A lamp head swings sideways on an upright bolt at the end of its arm, and this part holds that bolt. Datum is the bolt's axis, x toward the arm. The bolt's shank is 4.94 mm. The swinging neck has thrust washers whose faces lie 17.5 mm above and below the centre, and a round housing of 21.1 mm radius between them. A 4 mm pin in the neck, parallel to the bolt and 10 mm from it on the head side, reaches 20 mm above and below centre and must be stopped at 62° each way. Two steel plates with inner faces 22 mm apart bring M4 screws at x = 29, 9.5 mm above and below centre. A 3 mm cord comes through on the centreline in a grommet made for a 5 mm hole in a 3 mm wall. A cover leaves 28 mm above and below. Someone pushing the head against its stop applies 9.8 N m. 20,000 are needed a year.

Seen from the side, everything here is one profile: two ears, a spine and a recess for the cord. So I saw it from a 6061-T6 extrusion, 22 mm wide to fit between the plates, and drill it in a jig.

The ears are 3 mm thick with inner faces 35 mm apart, to meet the washers. The spine starts at x = 22.5, which clears the housing by 1.4 mm. In its middle an 8 mm high recess gives the cord room to move, and leaves a 3 mm wall at the back for the grommet.

The ears' noses are milled to a 7.5 mm radius, so the pin passes with 0.5 mm to spare. Beside each nose the metal ends in flanks that meet the pin at 62°. There 9.8 N m at 10 mm is 980 N, or 490 N an ear. A round pin on a flat flank touches only along a line, 2.5 mm long, so the aluminium yields there until it bears at about three times its 240 MPa yield strength: a mark 490 / (2.5 × 720) = 0.27 mm wide and 0.005 mm deep, which does the stop no harm. Behind it the push has 2.6 mm of metal to the ear's side, and 490 / (2.6 × 3) = 63 MPa in shear, against some 140 MPa at yield, holds. The M4 threads run right through, so screws enter from both sides.

The model, in OpenSCAD:

```openscad
// Fork, drawn lying on its side: y is up, along the bolt, and z runs across the arm.
// Cut from an extrusion; its ears take the upright bolt, and the cord swings in the
// channel between them.

$fn = 96;

PLATE_IN = 11;
PIVOT_D = 5;
EYE_D = 5;
EYE_T = 3;
EAR_IN = 17.5;
FORK_SCREWS = [[29, 9.5], [29, -9.5]];
FORK_TOP = 20.5;
SPINE_X = 22.5;
FORK_BACK = 35;
// Corners as [x, y, fillet radius]
FORK_HALF = [
    [FORK_BACK, 14, 3],
    [28, FORK_TOP, 3],
    [-8, FORK_TOP, 1],
    [-8, EAR_IN, 1],
    [SPINE_X, EAR_IN, 3],
    [SPINE_X, 4, 1.5],
    [FORK_BACK - EYE_T, 4, 0.6]
];
NOSE_R = 7.5;
SWING_STOP = 62;
SWING_PIN_D = 4;

ARC_STEPS = 24;

// The corners of an outline that is symmetric about x, from those above the axis.
function mirrored(half) = concat(
    half,
    [for (i = [len(half) - 1 : -1 : 0]) [half[i][0], -half[i][1], half[i][2]]]
);

function xy(c) = [c[0], c[1]];
function unit(v) = v / norm(v);

// The arc that rounds corner p, on the way from a to b.
function fillet_arc(a, p, b, r) =
    let (
        u = unit(a - p),
        v = unit(b - p),
        half_angle = acos(u * v) / 2,
        inward = unit(u + v),
        centre = p + inward * r / sin(half_angle),
        middle = atan2(-inward[1], -inward[0]),
        sweep = -sign(cross(u, v)) * (90 - half_angle)
    )
    [for (i = [0 : ARC_STEPS])
        let (t = middle + sweep * (2 * i / ARC_STEPS - 1))
        centre + r * [cos(t), sin(t)]];

function rounded(corners) =
    let (n = len(corners))
    [for (i = [0 : n - 1])
        each fillet_arc(
            xy(corners[(i + n - 1) % n]),
            xy(corners[i]),
            xy(corners[(i + 1) % n]),
            corners[i][2]
        )];

module fork() {
    difference() {
        linear_extrude(height = 2 * PLATE_IN, center = true)
            difference() {
                polygon(rounded(mirrored(FORK_HALF)));
                for (p = FORK_SCREWS)
                    translate(p) circle(r = 2); // M4
            }

        // pivot
        rotate([90, 0, 0])
            cylinder(d = PIVOT_D, h = 2 * (FORK_TOP + 1), center = true);

        // eye
        rotate([0, 90, 0])
            cylinder(d = EYE_D, h = FORK_BACK + 1);
    }
}

apex = (SWING_PIN_D / 2 + 0.05) / sin(SWING_STOP);
back = apex - 40 * cos(SWING_STOP);
rise = 40 * sin(SWING_STOP);

module relief() {
    fillet_r = SWING_PIN_D / 2 + 0.2;
    rotate([90, 0, 0])
        linear_extrude(height = 2 * (FORK_TOP + 1), center = true)
            offset(r = fillet_r) offset(delta = -fillet_r)
                difference() {
                    polygon([[apex, 0], [back, rise], [back, -rise]]);
                    circle(r = NOSE_R); // nose
                }
}

difference() {
    fork();
    relief();
}
```
